Carries a thin wafer blade on a vacuum robot. Datum: x forward from the blade's rear point, y left, z up from the blade's underside.

- Blade: 3 mm thick, 165 g, centre of mass x = 158; R5 rear point, flanks 27° off centre, sides y = ±42. It must lie still unscrewed.
- M4 screws reach 7 mm down at (9, 0) and (144, ±31.5), into 6 mm wire inserts.
- Ø3 × 6 pins at (16.5, 0) and (140, 0) stand 1.7 mm up.
- Blade vents at x = 24 and x = 132, y = 0 need open space below.
- Robot face: y = 70.8, facing left, lower edge z = 35. M5 bolts at z = 41.5, x = −91, −69.5, −48, −26.5.
- Lower wafer: radius 100 about (265, 0); stay 5 mm clear.
- Limits: z ≥ −11, y ≤ 85, 0.4 kg.
- 100 N down at x = 302.
- No trapped gas; must conduct static.
- 150 a year.

The seat must reach past x = 158 yet keep away from the lower wafer. Two horns run to x = 163 at the sides and the middle stops at x = 152, which leaves almost 8 mm to the rim.

It is one piece of bare aluminium 6061-T6, milled from extruded angle: no joint to square up and no pores. A window through the 8 mm seat saves about 130 g and opens the blade's vents. Its 7.7 mm rails see 100 × 184 / (2 × 7.7 × 8² / 6) = 112 MPa under the 100 N, against a yield of 276.

The web is 11 mm thick, flush with the blade's top, and meets the seat in an R3 cove whose foot stays 0.5 mm off the blade. A neck leaning at 56° leads to a bar 17 mm deep. A 0.8 mm rebate in the bar forms a ledge that bears under the robot's edge and sets the level. Insert holes go right through, and each pin has a Ø2.6 vent below its shoulder.

CAD program (CadQuery, mm):

```python
"""Bracket. x and y are the brief's; z runs up from the bracket's own underside, so the blade's underside lies at z = 8."""

from math import radians, sin, tan
import cadquery as cq

blade_length = 312
blade_width = 84
point_r = 5
shoulder_r = 8
tail_angle = 27  # each flank against the centre line
edge_break = 0.2
tail_screw_x = 9
front_screw_x, front_screw_y = 144, 31.5
hole_lead = 0.3  # countersink of the holes that take an insert, dowel or bolt
web_t = 11
seat_t = 8
seat_length = 163  # two horns reach past the blade's centre of mass at 158, so that it lies still unscrewed
seat_notch_x = 152  # between the horns the seat stands back from the rim of the wafer below
horn_r = 4
heel_r = 1
cove_r = web_t - seat_t
cove_gap = 3.5  # from the blade's edge to the rim of the cove
web_corner_x = 38.5
web_angle = 27
web_r = 12  # inside corners of the web
window_rail = 7.7  # the frame left round the seat's window
window_end_x = 134
window_r = 9
flange_y = 70  # inner face
flange_t = 11
flange_top = 56
root_r = 5
neck_angle = 56
neck_top_x = -7
neck_heel_x = -26
neck_r = 10
bar_end_x = -98
bar_depth = 17
rebate_depth, rebate_height = 0.8, 13  # mounting face; its ledge levels the paddle on the robot's carrier
bolt_d = 5.5  # clearance for the carrier's M5 bolts, ISO 273 medium
bolt_count, bolt_pitch, bolt_end = 4, 21.5, 7
dowel_d, dowel_length, dowel_lead = 3, 6, 0.3
tail_dowel_x, front_dowel_x = 16.5, 140
dowel_proud = 1.7
dowel_press_d = 2.98  # in the seat, reamed H7: 0.01 to 0.03 tight
dowel_pilot_d = 2.6  # goes through as a vent, and leaves a shoulder for the pin
insert_d = 4.91
half_width = blade_width / 2
tail_slope = tan(radians(tail_angle))
neck_slope = tan(radians(neck_angle))
tail_apex_x = point_r - point_r / sin(radians(tail_angle))
flange_outer_y = flange_y + flange_t
ledge_z = flange_top - rebate_height
bar_under_z = flange_top - bar_depth
web_toe_x = web_corner_x + (flange_outer_y - half_width) / tan(radians(web_angle))
neck_toe_x = neck_top_x + (flange_top - web_t) / neck_slope
neck_throat_x = neck_heel_x - bar_under_z / neck_slope
dowel_press_depth = dowel_length - dowel_proud - dowel_lead + (dowel_d - dowel_pilot_d) / 2
window_y = half_width - window_rail
notch_y = window_y - (seat_length - seat_notch_x)
screw_places = [(tail_screw_x, 0), (front_screw_x, front_screw_y), (front_screw_x, -front_screw_y)]
dowel_places = [(front_dowel_x, 0), (tail_dowel_x, 0)]
bolt_places = [(bar_end_x + bolt_end + k * bolt_pitch, ledge_z + rebate_height / 2) for k in range(bolt_count)]


def flank_x(y, gap=0):
    """x of the blade's rear flank at y, or of a line that runs gap outside it."""
    return tail_apex_x - gap / sin(radians(tail_angle)) + abs(y) / tail_slope


notch_corners = [
    (seat_length, -window_y, horn_r),
    (seat_notch_x, -notch_y, web_r),
    (seat_notch_x, notch_y, web_r),
    (seat_length, window_y, horn_r),
]
plan_corners = [
    (bar_end_x, flange_outer_y, 0),
    (bar_end_x, flange_y, 0),
    (0, flange_y, web_r),
    (0, tail_apex_x * tail_slope, heel_r),
    (flank_x(half_width), -half_width, shoulder_r),
    (seat_length, -half_width, horn_r),
    *notch_corners,
    (seat_length, half_width, horn_r),
    (web_toe_x, half_width, web_r),
    (web_corner_x, flange_outer_y, 0),
]
side_corners = [
    (seat_length, web_t, 0),
    (neck_toe_x, web_t, neck_r),
    (neck_top_x, flange_top, 0),
    (bar_end_x, flange_top, 0),
    (bar_end_x, bar_under_z, 0),
    (neck_throat_x, bar_under_z, neck_r),
    (neck_heel_x, 0, 0),
    (seat_length, 0, 0),
]
section_corners = [
    (-half_width, 0, 0),
    (flange_outer_y, 0, 0),
    (flange_outer_y, flange_top, 0),
    (flange_y, flange_top, 0),
    (flange_y, web_t, root_r),
    (-half_width, web_t, 0),
]
rim_y = half_width + cove_gap
cove_corners = [
    (blade_length, rim_y, 0),
    (flank_x(rim_y, cove_gap), rim_y, shoulder_r + cove_gap),
    (flank_x(0, cove_gap), 0, 0),
    (flank_x(0, cove_gap), -blade_width, 0),
    (blade_length, -blade_width, 0),
]
window_corners = [
    (flank_x(0, -window_rail), 0, window_r),
    (flank_x(window_y, -window_rail), -window_y, window_r),
    (window_end_x, -window_y, window_r),
    (window_end_x, window_y, window_r),
    (flank_x(window_y, -window_rail), window_y, window_r),
]


def outline(corners):
    """A closed outline, each corner rounded by its own radius."""
    points = [(u, v) for u, v, _ in corners]
    shape = cq.Sketch().polygon([*points, points[0]])
    for u, v, radius in corners:
        if radius:
            shape = shape.vertices(cq.selectors.NearestToPointSelector((u, v, 0))).fillet(radius).reset()
    return shape


# The L of web and flange, trimmed to the gooseneck from the side and to the web's outline from above
side = cq.Workplane("XZ").placeSketch(outline(side_corners)).extrude(flange_outer_y, both=True)
plan = cq.Workplane("XY").placeSketch(outline(plan_corners)).extrude(flange_top)
bracket = (
    cq.Workplane("YZ", origin=(bar_end_x, 0, 0))
    .placeSketch(outline(section_corners))
    .extrude(seat_length - bar_end_x)
    .intersect(side)
    .intersect(plan)
)

# Blade seat, which ends in a cove along the blade's rear flank and side
recess = (
    cq.Workplane("XY", origin=(0, 0, seat_t))
    .placeSketch(outline(cove_corners))
    .extrude(2 * cove_r)
    .faces("<Z")
    .edges()
    .fillet(cove_r)
)
bracket = bracket.cut(recess)

# The window lightens the seat and lets the air out from under the blade
window = cq.Workplane("XY").placeSketch(outline(window_corners)).extrude(seat_t)
bracket = bracket.cut(window)

# Threads for the inserts go right through, so that they trap no gas
bracket = (
    bracket.copyWorkplane(cq.Workplane("XY", origin=(0, 0, seat_t)))
    .pushPoints(screw_places)
    .cskHole(insert_d, insert_d + 2 * hole_lead, 90)
    # Reamed holes for the dowels
    .pushPoints(dowel_places)
    .cskHole(dowel_press_d, dowel_press_d + 2 * hole_lead, 90, depth=dowel_press_depth)
    .pushPoints(dowel_places)
    .hole(dowel_pilot_d)
)

# Mounting face and bolt holes
rebate = cq.Workplane("XY", origin=(bar_end_x, flange_y, ledge_z)).box(
    neck_toe_x - bar_end_x, rebate_depth, rebate_height, centered=False
)
bracket = (
    bracket.cut(rebate)
    .copyWorkplane(cq.Workplane("ZX", origin=(0, flange_outer_y, 0)))
    .pushPoints([(z, x) for x, z in bolt_places])
    .cskHole(bolt_d, bolt_d + 2 * hole_lead, 90, depth=flange_t)
)

# Broken edges: round the outer face and the mounting face, and down the inner edge of the neck to its root
outer_face = bracket.faces(">Y").val()
mounting_face = bracket.faces("|Y").faces(">Y[-2]").val()
above_ledge = sorted(mounting_face.outerWire().Edges(), key=lambda e: e.Center().z)[1:]
bracket = bracket.newObject([*outer_face.outerWire().Edges(), *above_ledge]).chamfer(edge_break)
rise = root_r + edge_break
neck_edge = cq.Plane(
    origin=(neck_toe_x - rise / neck_slope, flange_y, web_t + rise),
    xDir=(0, 1, 0),
    normal=(-1, 0, neck_slope),
)
bracket = bracket.cut(cq.Workplane(neck_edge).polygon(4, 2 * edge_break).extrude(flange_top))

result = bracket
```
